Where a motor's cable leaves its cover, dust and a little oil must stay out. The seal fills the opening round the cable and is trapped when the cover is screwed down. Another part holds the cable against pull.

Heights are from the cable's axis:
- Round cable, 6.5 mm across.
- Opening in the cover's front wall: 9.5 mm wide, round on top, open below; its top is 4.25 mm up, and its sides spread 2° toward the foot.
- The wall is 2.5 mm thick at the foot and about 1.7 mm at the top of the opening.
- Below, the flat top of the stator lies 6.2 mm down.
- Behind the wall there is 1.2 mm before the cable's clamp at the foot, 1.0 mm at the top, and headroom up to 5.5 mm.
- It must not be pulled out forward.
- 50,000 a year; the cable is threaded through before assembly.

Oil rules out natural rubber, so this is NBR, pressed in a two-part mould that opens along the cable.

The seal works by being too large. Its body is 10 mm wide for a 9.5 mm opening, and its top stands 5 mm above the cable's axis where the opening ends at 4.25. Closing the cover squeezes it by 0.5 mm across and 0.75 mm from above. That also presses the 6.5 mm bore onto the cable, so the bore can match the cable's size and still thread on easily.

The foot is flat and sits on the stator, 6.2 mm below the axis. The sides spread by 2°, like the opening, so the cover slides down over them without rolling the rubber.

Behind the wall a rim 12 mm wide and 1 mm thick overlaps the opening by 1.25 mm on each side and stops the grommet from leaving forward. The body in front of the rim is 1.5 mm long and so stays within the wall's thickness.

The model, in CadQuery:

```python
"""Grommet. z runs along the cable, and z = 0 is the face of the rim that bears inside the cover's front wall.

y points up, and y = 0 lies 6 mm below the cable's axis.
"""

from math import cos, radians, sin, tan
import cadquery as cq

FRAME = 86  # NEMA 34
STATOR_W = 85.6
MOULD_DRAFT = 1
COVER_TOP_FROM = 1.2
COVER_FRONT_T = 2.5
CABLE_D = 6.5
CABLE_H = 6
GROMMET_W, GROMMET_RIM, GROMMET_RIM_T = 10, 1, 1
STATOR_DROP = (FRAME - STATOR_W) / 2


def lean(height, angle):
    return height * tan(radians(angle))


def arch(width, centre, foot=0.0):
    """An outline with a round top about the height centre, whose sides spread a little toward its foot."""
    half, slope = width / 2, 2 * MOULD_DRAFT
    spring = (half * cos(radians(slope)), centre + half * sin(radians(slope)))
    sole = spring[0] + lean(spring[1] - foot, slope)
    return (
        cq.Workplane("XY")
        .moveTo(-spring[0], spring[1])
        .lineTo(-sole, foot)
        .lineTo(sole, foot)
        .lineTo(*spring)
        .threePointArc((0, centre + half), (-spring[0], spring[1]))
        .close()
    )


rim = arch(GROMMET_W + 2 * GROMMET_RIM, CABLE_H - GROMMET_RIM, -STATOR_DROP).extrude(GROMMET_RIM_T)

grommet = (
    arch(GROMMET_W, CABLE_H, -STATOR_DROP)
    .extrude(COVER_TOP_FROM - COVER_FRONT_T - STATOR_DROP)
    .union(rim)
    .faces(">Z")
    .workplane(origin=(0, CABLE_H, 0))
    .hole(CABLE_D)
)

result = grommet
```
